A robot's bell-shaped skirt, made in a front and a rear half, needs steadying near its waist by a part that sits on a 40 mm square column. Taking the column's axis and this part's underside as datum, two brackets below offer 4.5 mm holes 43 mm to the left and right and 9 mm either side of the centre line, while the skirt's screw bosses end 85 mm to the left and right, with M4 screws 25 mm up and 14 mm before and behind the centre. Cable bundles rise 42 mm before and behind the axis through bought oval grommets for 73 × 31 mm openings in 4 mm plate, the skirt leaves a radius of 103 mm at the underside and 89 mm at 34 mm up, a visitor may push the skirt with 50 N, and three are built a year.

The skirt's screws enter sideways and the brackets' screws from below, so the part needs faces in both directions. One 4 mm aluminium sheet gives both: it is laser-cut, and a tab is bent up at each side. No welding and no separate brackets are needed.

The grommets fix the 4 mm thickness, which also holds M4 threads directly, so nobody has to reach a nut inside the skirt. Each tab is 44 mm wide and 34 mm high, with its outer face at 85 mm. A 50 N push at the screws bends it with 50 × 23 = 1,150 N mm, about 10 MPa over 44 × 4 mm.

The plate is a disc of 99 mm radius, cut back at the sides for the bends. Its 41 mm square opening clears the column by 0.5 mm all round. Between that opening and each cable way 6 mm of metal remain, and the four bracket threads lie to the sides, away from this narrow strip.

The part in OpenSCAD (millimetres):

```openscad
// Top ring.

$fn = 96;
eps = 0.01;

BOTH = [1, -1];

SPINE = 40;
ANGLE_RING_SEATS = [for (s = BOTH) [SPINE / 2 + 23, s * 9]];
TOP_RING = [680, 4, 5, 99, 85, 705];
TAB_HALF = 22;
TAB_SCREW_Y = 14;
TAB_OVER = 9;
DUCT_Y = 42;
DUCT = [73, 31];

z = TOP_RING[0];
t = TOP_RING[1];
bend = TOP_RING[2];
radius = TOP_RING[3];
face = TOP_RING[4];
screws = TOP_RING[5];


module rounded(size, r) {
    offset(r) square(size - 2 * r, center = true);
}

module stadium(length, width) {
    hull()
        for (s = BOTH)
            translate([s * (length - width) / 2, 0]) circle(d = width);
}

// A trough's outline, square at the top and rounded at the bottom.
module trough(half, bottom, top, r) {
    hull() {
        for (s = BOTH)
            translate([s * (half - r), bottom + r]) circle(r);
        translate([-half, top - 1]) square([2 * half, 1]);
    }
}

// The section of a bent sheet, with its inside radius.
module bent_section() {
    top = screws + TAB_OVER - z;
    difference() {
        trough(face, 0, top, bend + t);
        trough(face - t, t, top + eps, bend);
    }
}

// On the outer faces of the tabs.
module tab_holes() {
    for (s = BOTH, y = BOTH)
        translate([s * (face - t / 2), y * TAB_SCREW_Y, screws - z])
            rotate([0, 90, 0])
                cylinder(d = 4, h = t + 2 * eps, center = true);
}

// A round plate with a tab turned up at each side.
module skirt_ring() {
    difference() {
        union() {
            linear_extrude(t)
                intersection() {
                    circle(radius, $fn = 360);
                    square([2 * (face - 2 * t - bend - 4), 2 * radius + 2], center = true);
                }
            rotate([90, 0, 0])
                linear_extrude(2 * TAB_HALF, center = true)
                    bent_section();
        }
        tab_holes();
    }
}

module cable_ways() {
    for (s = BOTH)
        translate([0, s * DUCT_Y]) stadium(DUCT[0], DUCT[1]);
}

module ring_threads() {
    for (a = [0, 180], p = ANGLE_RING_SEATS)
        rotate(a) translate(p) circle(d = 4);
}

difference() {
    skirt_ring();
    translate([0, 0, -eps])
        linear_extrude(t + 2 * eps) {
            rounded(SPINE + 1, 1);
            cable_ways();
            ring_threads();
        }
}
```
